A robot's air-cooled welding torch needs a nozzle that guides shielding gas to the arc. It sits nearest the weld, gets covered in spatter, and is taken off by hand for cleaning.

Starting from the front face of the ceramic insulator's 26 mm collar:
- The insulator has an M20x1.5 spigot 20 mm long.
- A 12 mm brass body runs down the middle to 50 mm, and lets gas out sideways at 26 mm.
- The contact tip, 8 mm thick, follows and ends at 70 mm. The nozzle must end level with it.
- It may be no wider than the collar, and should be slimmer at the end to get into fillet corners.
- Arc heat at 350 A, 60% duty; no water cooling.
- 1,500 a year, with spares.

Heat decides the material: copper spreads it back along the barrel, and spatter sticks to it less than to steel. The nozzle is turned from thick tube, so little metal is wasted on the bore.

It is 70 mm long, to end level with the tip, and 24 mm across, just inside the collar. The M20x1.5 thread is 23 mm deep, 3 mm more than the spigot, so the rim always seats on the collar before the thread runs out.

The bore is 18.5 mm, which leaves a ring 3.25 mm wide round the brass body where the gas spreads out. Near the front it narrows to 16 mm and steadies the flow round the tip.

Outside, the last 22 mm cone down to 19 mm for access to corners. That leaves a 1.5 mm wall at the mouth, 2.75 mm along the plain barrel and 2 mm at the thread. Tumbling takes off the burrs, to which spatter would cling.

The model, in CadQuery:

```python
"""Nozzle."""

import cadquery as cq

NOZZLE_D, NOZZLE_L = 24, 70
FINE = 1.5  # the pitch of the torch's threads

NOZZLE_THREAD = 20
SLEEVE_L = 28
SLEEVE_COLLAR = 8
NOZZLE_KNEE, NOZZLE_MOUTH, NOZZLE_BORE = NOZZLE_L - 22, 16, NOZZLE_THREAD - FINE
NOZZLE_PROFILE = [(NOZZLE_BORE, 0), (NOZZLE_D, 0), (NOZZLE_D, NOZZLE_KNEE), (NOZZLE_MOUTH + 3, NOZZLE_L), (NOZZLE_MOUTH, NOZZLE_L), (NOZZLE_MOUTH, NOZZLE_KNEE + 3), (NOZZLE_BORE, NOZZLE_KNEE - 2)]

nozzle = (
    cq.Workplane("XZ")
    .polyline([(d / 2, z) for d, z in NOZZLE_PROFILE])
    .close()
    .revolve(360, (0, 0), (0, 1))
)
seat = cq.Workplane("XY").circle(NOZZLE_THREAD / 2).extrude(SLEEVE_L - SLEEVE_COLLAR + 3)

result = nozzle.cut(seat)
```
